An aluminium nut carrier, 62 mm in diameter, slides in a honed 63 H7 barrel and must never touch it. Two grooves round the carrier, each 6 mm wide with a 59.8 mm floor, hold one of these parts each. They travel 150 mm at up to 40 mm/s in grease, mostly in short corrections. Side load is small, since the machine carries its own weight. The carrier is in one piece, and the barrel is pushed over it from the front once the parts are in place. With two in each actuator, that makes 800 a year.

A low-friction plastic that can spring open suits both the sliding and the fitting, so I use acetal. The ring is turned from tube and slit with a 2 mm gap, and opens over the 62 mm land before it closes in its groove.

The outside is 62.94 mm, 0.06 mm under the bore, which keeps the carrier centred without dragging. It stands 0.47 mm proud of the carrier all round, so the aluminium stays off the barrel. The wall is about 1.6 mm. The width is 5.8 mm, which leaves 0.2 mm in the groove so that the ring can settle.

One outer edge has a 0.5 mm chamfer. It faces forward, where the barrel arrives, and helps the ring into the bore. The other edge stays square.

CAD program (FreeCAD, mm):

```python
"""Wear band."""

import FreeCAD as App
import Part
from FreeCAD import Vector

EDGE = 0.5
BORE = 63
BAND_W = 6
BAND_SEAT_D = 59.8
BAND_D = BORE - 0.06
BAND_GAP = 2

length = BAND_W - 0.2

# Outside with a lead-in at the top end only
barrel = Part.makeCylinder(BAND_D / 2, length - EDGE)
lead = Part.makeCone(BAND_D / 2, BAND_D / 2 - EDGE, EDGE, Vector(0, 0, length - EDGE))
band = barrel.fuse(lead).removeSplitter()

# Seat bore
band = band.cut(Part.makeCylinder(BAND_SEAT_D / 2, length + 2, Vector(0, 0, -1)))

# Gap on the +x side
gap = Part.makeBox(8, BAND_GAP, BAND_W + 1, Vector(BAND_D / 2 - 4, -BAND_GAP / 2, -0.5))
band = band.cut(gap)

result = band.removeSplitter()
Part.show(result)
```
